On top of a steered drive motor lies a flat pan that turns half a turn each way, and on it the motor's leads lie in a loose coil, an 18 mm thick bundle. We need an inner wall that the coil can close onto without touching the motor's brake, which is 56 mm in radius. The wall is welded to the pan. The coil's inside shrinks to 60 mm radius, and its top turn is centred 67 mm above the pan. A fixed tray hangs 82 mm above the pan. The leads start inside the wall, just above the pan, and slant outward through it, taking up about 65° of arc and 20 mm of height. They rub on this part for years. 200 a year.

Between the brake at 56 mm and the closed coil at 60 mm there are just 4 mm for wall and clearance. A 2 mm sheet wall with 58 mm inside radius uses them: 2 mm clear of the brake, and level with the coil at its tightest.

The wall is a laser-cut strip of mild steel rolled to a ring, which needs no tool at this volume. At 74 mm high it backs the top turn past its middle and stays 8 mm under the tray. A door 66° wide and 22 mm high at the foot lets the leads out at their slant. It is cut in the flat strip, with the seam on the opposite side, so the ring isn't weakened twice in one place. Sharp laser edges would cut the leads in time, so the ring is tumbled.

The part in CadQuery (millimetres):

```python
"""Pan drum. The coil closes onto it. The leads come from the motor's cap through its door, which lies opposite the seam."""

import math
import cadquery as cq

SIDES = (1, -1)  # left, right
PAN_WALL = 2
PAN_DRUM_R = 58
PAN_DRUM_H = 74
PAN_RIM_R = 102
DOOR_SPAN = 66
DOOR_H = 22


def sin(degrees):
    return math.sin(math.radians(degrees))


def cos(degrees):
    return math.cos(math.radians(degrees))


def polar(r, angle, centre=(0, 0)):
    return centre[0] + r * cos(angle), centre[1] + r * sin(angle)


ORIGIN = [(0, 0)]

drum = cq.Workplane("XY").circle(PAN_DRUM_R + PAN_WALL).circle(PAN_DRUM_R).extrude(PAN_DRUM_H)
door = (
    cq.Workplane("XY")
    .polyline(ORIGIN + [polar(PAN_RIM_R, 180 + s * DOOR_SPAN / 2) for s in SIDES])
    .close()
    .extrude(DOOR_H)
)

result = drum.cut(door)
```
